A strain wave gear gets its motion from this cam, which spins at up to 5,960 rpm on the motor shaft with 1.8 N m at peak and 102 N of thrust. Stations run forward from the shaft's 15 mm shoulder. The shaft's seat is 12.02 mm across and ends at 9.5 mm; it has a 4 mm wide key, standing out 1.5 mm, and an M4 thread in its end for a screw with a 15 mm washer, 3 mm thick. The cam carries a flexible ball bearing with a 35.5 mm bore, 8 mm wide, from 5 to 13 mm, and must spring it oval by 0.255 mm each way from the mean, with a 0.03 mm press fit. That rise is the middle one of seven grades, 0.003 mm apart from 0.246 to 0.264 mm, out of which each gear gets the cam that suits its teeth; in every grade the mean of the two axes must hold within 0.005 mm either way, since it sets the press fit. A fixed nose ends 1 mm behind the shoulder, and a cover's floor stands at 18 mm. The space is greased; 400 are needed a year.

The oval decides the gear's play, so it must hold its size and run true to the bore. The cam is made of alloy steel 42CrMo4: hub and bore are turned first, the oval is milled, and the keyway is broached last.

In the middle grade, which is the one drawn, the oval's axes are 36.04 and 35.02 mm, which is 35.53 mm with 0.255 mm added to or taken from each half. A 1 mm lip at the front stops the bearing, and a chamfer at the rear leads it on.

The bore is 12 mm, so it grips the shaft's seat by 0.02 mm and leaves no play to run out. It is 10 mm long, 0.5 mm more than the seat, so the washer draws on the cam and not on the shaft's end. A 30 mm recess sinks the washer and leaves at least 2.5 mm of wall under the bearing. A 20 mm hub bridges the 5 mm back to the shoulder. Eight holes lighten the web.

CAD program (FreeCAD, mm):

```python
"""Wave cam."""

import math
import FreeCAD as App
import Part
from FreeCAD import Vector

EDGE = 0.5  # outside edges and lead-ins
BREAK = 0.3  # small edges
CAM_PRESS = 0.03
MODULE, FLEX_TEETH, SPLINE_TEETH = 0.25, 200, 202
WAVE = MODULE * (SPLINE_TEETH - FLEX_TEETH) / 2  # the flexspline's lift that the teeth are laid out for, in the plane of the balls
Z_FLEX_RIM = 28
CAM_D = 35.5
CAM_RISE = WAVE + 0.005  # it lifts the teeth until both flanks bear
CAM_HALF_AXES = ((CAM_D + CAM_PRESS) / 2 + CAM_RISE, (CAM_D + CAM_PRESS) / 2 - CAM_RISE)
WAVE_BEARING_W = 8
Z_WAVE_BEARING = Z_FLEX_RIM - 0.5 - WAVE_BEARING_W
Z_CAM = 14.5
CAM_BORE, CAM_HUB_D, CAM_LIP_D, CAM_LIP_T = 12, 20, 38, 1
CAM_RECESS_D, CAM_WEB = 30, 10
CAM_LEAD_IN = 1.8  # turned on the round blank; 0.3 to 0.8 of it stays on the oval
CAM_HOLES, CAM_HOLE_D, CAM_HOLE_PCD = 8, 3.5, 25
CAM_KEY = (4, 8, 2.5, 1.8)  # DIN 6885 A: width and height, length, depth in the shaft, depth in the hub
CAM_TRACK = Z_WAVE_BEARING - Z_CAM
CAM_LIP = CAM_TRACK + WAVE_BEARING_W
CAM_L = CAM_LIP + CAM_LIP_T
CAM_OUTSIDE = [(CAM_LIP_D, CAM_L, BREAK), (CAM_LIP_D, CAM_TRACK, CAM_LEAD_IN), (CAM_HUB_D, CAM_TRACK, -0.8), (CAM_HUB_D, 0, BREAK)]
CAM_INSIDE = [(CAM_RECESS_D, CAM_L, BREAK), (CAM_RECESS_D, CAM_WEB), (CAM_BORE, CAM_WEB, BREAK), (CAM_BORE, 0, EDGE)]


def polar(radius, angle):
    return radius * math.cos(math.radians(angle)), radius * math.sin(math.radians(angle))


def bolt_circle(pcd, count, angle=0):
    return [polar(pcd / 2, angle + 360 * k / count) for k in range(count)]


def section(outside, inside=()):
    """Half section of a turned piece, for a revolve about Z."""
    points = [*outside, *reversed(inside)]
    corners = [Vector(d / 2, 0, z) for d, z, *_ in points]
    starts, ends, breaks = [], [], []
    for k, corner in enumerate(corners):
        edge = points[k][2] if len(points[k]) == 3 else 0
        size = abs(edge)
        back = (corners[k - 1] - corner).normalize() * size
        ahead = (corners[(k + 1) % len(corners)] - corner).normalize() * size
        start, end = corner + back, corner + ahead
        starts.append(start)
        ends.append(end)
        if edge > 0:
            breaks.append(Part.LineSegment(start, end).toShape())
        elif edge < 0:  # fillet in a square corner
            middle = corner + (back + ahead) * (1 - math.sqrt(0.5))
            breaks.append(Part.Arc(start, middle, end).toShape())
        else:
            breaks.append(None)
    edges = []
    for k, corner_edge in enumerate(breaks):
        edges.append(Part.LineSegment(ends[k - 1], starts[k]).toShape())
        if corner_edge:
            edges.append(corner_edge)
    return Part.Face(Part.Wire(edges))


CAM_LIGHTENING = bolt_circle(CAM_HOLE_PCD, CAM_HOLES, 180 / CAM_HOLES)


def keyway(key, bore, length):
    """A hub's keyway, toward +X."""
    return Part.makeBox(bore / 2 + key[3], key[0], length, Vector(0, -key[0] / 2, 0))


cam = section(CAM_OUTSIDE, CAM_INSIDE).revolve(Vector(0, 0, 0), Vector(0, 0, 1), 360)

# finish milled in tempered steel, not profile ground
ellipse = Part.Ellipse(Vector(0, 0, CAM_TRACK), *CAM_HALF_AXES).toShape()
oval = Part.Face(Part.Wire([ellipse])).extrude(Vector(0, 0, WAVE_BEARING_W))
track = Part.makeCylinder(CAM_LIP_D, WAVE_BEARING_W, Vector(0, 0, CAM_TRACK)).cut(oval)
cam = cam.cut(track)

for x, y in CAM_LIGHTENING:
    cam = cam.cut(Part.makeCylinder(CAM_HOLE_D / 2, CAM_WEB, Vector(x, y, 0)))
cam = cam.cut(keyway(CAM_KEY, CAM_BORE, CAM_L))

result = cam
Part.show(result)
```
